- Job: the fixed half of a drain valve in the floor of a clear plastic water bowl. It guides a sliding stem and gives its O-ring a seat.
- Datum: the bowl's inner floor, flat to 15.2 mm across.
- Bowl: recess 12.4 mm across and 2.3 deep, mouth 13.2, for an O-ring 10 x 1.5; then a 10.3 mm hole to the underside, 4.0 below the floor.
- Stem: 5.0 mm shaft, stroke 2.5. Its O-ring, 6.0 outside with 1.5 cord, is centred 4.75 above the floor when open and 2.25 when shut, and should seal near 5.6 across. The water leaves through the shaft: a 2.0 mm cross hole, centred 2.1 above the floor when open and 0.4 below it when shut, leads to a 2.5 mm drilling that is open at the bottom.
- Stops for the stem: its hub, 8.2 across, at 3.0 above the floor; its clip, 9 across, at 7.0 below.
- A spring, 10 outside and 8.8 inside, stands 3.0 above the floor.
- Loads: 1.0 MPa, proof 1.5, from above; a push of up to 30 N from below. Water and oil traces, 5 to 50 °C.
- 100,000 a year.

Everything here is round and the stem needs a close fit, so the body is turned from brass bar and nickel-plated.

- **Bore:** 5.1 mm for the 5.0 shaft, over 8.8 mm of length, which keeps the stem's O-ring square to its seat.
- **Seat:** a 45° cone from 7.5 down to 5.1 mm. The 6.0 mm ring enters freely and seals near 5.6.
- **Flange:** 15 mm across and 3 thick. Pressure on the 10 mm shank pushes down with 10² × π/4 × 1.0 = 79 N. Outside the recess's mouth the flange bears on 40 mm², so the plastic sees 2 MPa. Its top face carries the spring and stops the stem's hub.
- **Shank:** 10 mm in the 12.4 recess leaves 1.2 mm for the 1.5 cord, a squeeze of 20%.
- **Circlip groove:** 9.6 mm across and 1.1 wide, starting 4.2 below the floor, so the 1.0 mm clip has 0.3 mm of play between the bowl and the groove's lower side. It only has to hold against the push from below.
- **Lower end:** at 7.0 mm, where it stops the stem's clip.

The part in OpenSCAD (millimetres):

```openscad
// Drain body.

$fn = 96;

DRAIN_L = 7;
DRAIN_FLANGE = 3;
DRAIN_CLIP = -4.2;
DRAIN_CONE = 3.75;

rotate_extrude()
    polygon([
        [2.55, -DRAIN_L],
        [4.7, -DRAIN_L],
        [5, 0.3 - DRAIN_L],
        [5, DRAIN_CLIP - 1.1],
        [4.8, DRAIN_CLIP - 1.1],
        [4.8, DRAIN_CLIP],
        [5, DRAIN_CLIP],
        [5, 0],
        [7.5, 0],
        [7.5, DRAIN_FLANGE],
        [DRAIN_CONE, DRAIN_FLANGE],
        [2.55, DRAIN_FLANGE + 2.55 - DRAIN_CONE]
    ]);
```
